Please design the cross tube that carries the narrow jaw's pivot in a timber grapple's frame. The jaw turns on a 24.96 mm pin through the tube.

From the tube's middle, along its axis:
- frame cheeks at ±39 to ±45 mm, with 40.3 mm holes;
- the jaw plates' inner faces at ±83 mm;
- links passing at ±64 to ±72 mm, as near as 28.9 mm to the axis.

When the jaws shut, the cylinder's 25 mm rod crosses over the tube's middle at a right angle, its axis 34.4 mm above the tube's. Each end takes a flanged bush, 25 × 28, with 20 mm in its seat and a 1.5 mm flange. One R1/8 grease nipple, thread 5.5 mm long, sits at mid-length, a quarter-turn round the tube from the rod.

Each end carries up to 21 kN. Used outdoors, greased irregularly. 200 a year.

Bearing the pin right beside the jaw plates keeps its bending low, so the tube runs out through both cheeks to ±81 mm. With the flanges on, 0.5 mm of float remains at each side.

It is turned from S355 for welding. The 78 mm between the cheeks is 45 mm in diameter and spaces them; the ends are 40 mm and pass through the holes. Each end overhangs its cheek by 26 mm to the bush's middle: 21 kN × 26 mm ÷ 4,775 mm³ = 114 MPa.

The rod's underside comes within 22 mm of the axis, and the tube's radius is 22.5, so they would touch. A scoop 6 mm deep, cut to a 45 mm radius, gives 5.4 mm of clearance. It leaves 2.5 mm of wall over the bore, at a place where no bush sits.

The 28 mm bore runs straight through and is finished after welding. Grease from the middle reaches both bushes along it.

The part in CadQuery (millimetres):

```python
"""Frame tube. It runs along Z, with its middle at the origin; the brief's "above", where the rod passes, is +Y."""

import cadquery as cq

PLATE = 6
FRAME_W = 90
NARROW_W = 178
FRAME_IN, NARROW_IN = (width - 2 * PLATE for width in (FRAME_W, NARROW_W))
FLOAT = 0.5  # end float at each thrust face
LEAD = 1  # lead-in chamfers
BUSH_D = 28
BUSH_FLANGE_T = 1.5
BOSS_D = 45
SPIGOT_D = 40  # where the tube passes the frame's cheeks
TUBE_OUT = NARROW_IN / 2 - FLOAT - BUSH_FLANGE_T  # the frame tube runs on to the narrow jaw's plates, and bears the jaw's pin beside them
SCOOP_R, SCOOP_DEPTH = 45, 6  # in the frame tube: the rod passes here when the jaws are shut
NIPPLE_D = 9.728
NIPPLE_SEAT, NIPPLE_SPOT = 21, 16  # the spot face: from the tube's axis, across


def grease_point(z):
    """Spot face and tapped hole for a nipple, on a tube's +X side."""
    spot = cq.Workplane("YZ", origin=(NIPPLE_SEAT, 0, z)).circle(NIPPLE_SPOT / 2).extrude(BOSS_D / 2)
    hole = cq.Workplane("YZ", origin=(0, 0, z)).circle(NIPPLE_D / 2).extrude(2 * NIPPLE_SEAT)
    return spot.union(hole)


boss = cq.Workplane("XY", origin=(0, 0, -FRAME_IN / 2)).circle(BOSS_D / 2).extrude(FRAME_IN)
scoop = (
    cq.Workplane("YZ", origin=(-BOSS_D / 2, BOSS_D / 2 - SCOOP_DEPTH + SCOOP_R, 0))
    .circle(SCOOP_R)
    .extrude(BOSS_D)
)

tube = (
    cq.Workplane("XY", origin=(0, 0, -TUBE_OUT))
    .circle(SPIGOT_D / 2)
    .extrude(2 * TUBE_OUT)
    .union(boss)
    .faces(">Z")
    .workplane()
    .hole(BUSH_D)
    .faces("<Z or >Z")
    .edges()
    .chamfer(LEAD)
    .cut(scoop)
    .cut(grease_point(0))
)

result = tube
```
